A square-flanged power connector stands on top of a machine tool motor, where coolant and oil splash on it. Seal its flange to the aluminium pad below. About the connector's centre, the flange is 41 mm square with four M3 screws at 31.8 mm pitch both ways, and a 31 mm barrel passes down through a 34 mm opening in the pad. The pad is about 41 mm wide and as cast, not machined. The fitted joint is 0.8 mm thick. Yearly need: 4,000.

An as-cast pad needs a seal that fills small unevenness, and the splash is oily, so this is solid nitrile rubber. It is cut from 1 mm sheet with a rule die; the screws squeeze it to 0.8 mm, a fifth of its thickness.

The outline is 41.2 mm square with 4 mm corners, practically the flange's own size, so the whole flange is supported. The 31.5 mm bore slips over the barrel with 0.25 mm all round and so centres the gasket. Since the pad's opening is 34 mm, the band that really seals is about 3.5 mm wide at the middle of each side.

Four 3.2 mm holes fit closely round the M3 screws. Nearly 4 mm of rubber separates each from the opening.

CAD program (OpenSCAD, mm):

```openscad
// Power gasket.

$fn = 96;

GASKET_T = 1;
// shell 22, 1 3/8-18 UNEF
POWER_PITCH = 31.8;
POWER_BARREL = 31;
SHELL_CORNER = 4;
SHELL_GASKET_EDGE = 4.7;
SHELL_GASKET_HOLE = 3.2;

eps = 0.01;

module flange_sketch(size, pitch, bore, hole) {
    difference() {
        offset(r = SHELL_CORNER)
            square(size - 2 * SHELL_CORNER, center = true);
        if (bore > 0)
            circle(d = bore);
        for (x = [-1, 1], y = [-1, 1])
            translate([x * pitch / 2, y * pitch / 2])
                circle(d = hole);
    }
}

linear_extrude(height = GASKET_T)
    flange_sketch(POWER_PITCH + 2 * SHELL_GASKET_EDGE, POWER_PITCH, POWER_BARREL + 0.5, SHELL_GASKET_HOLE);
```
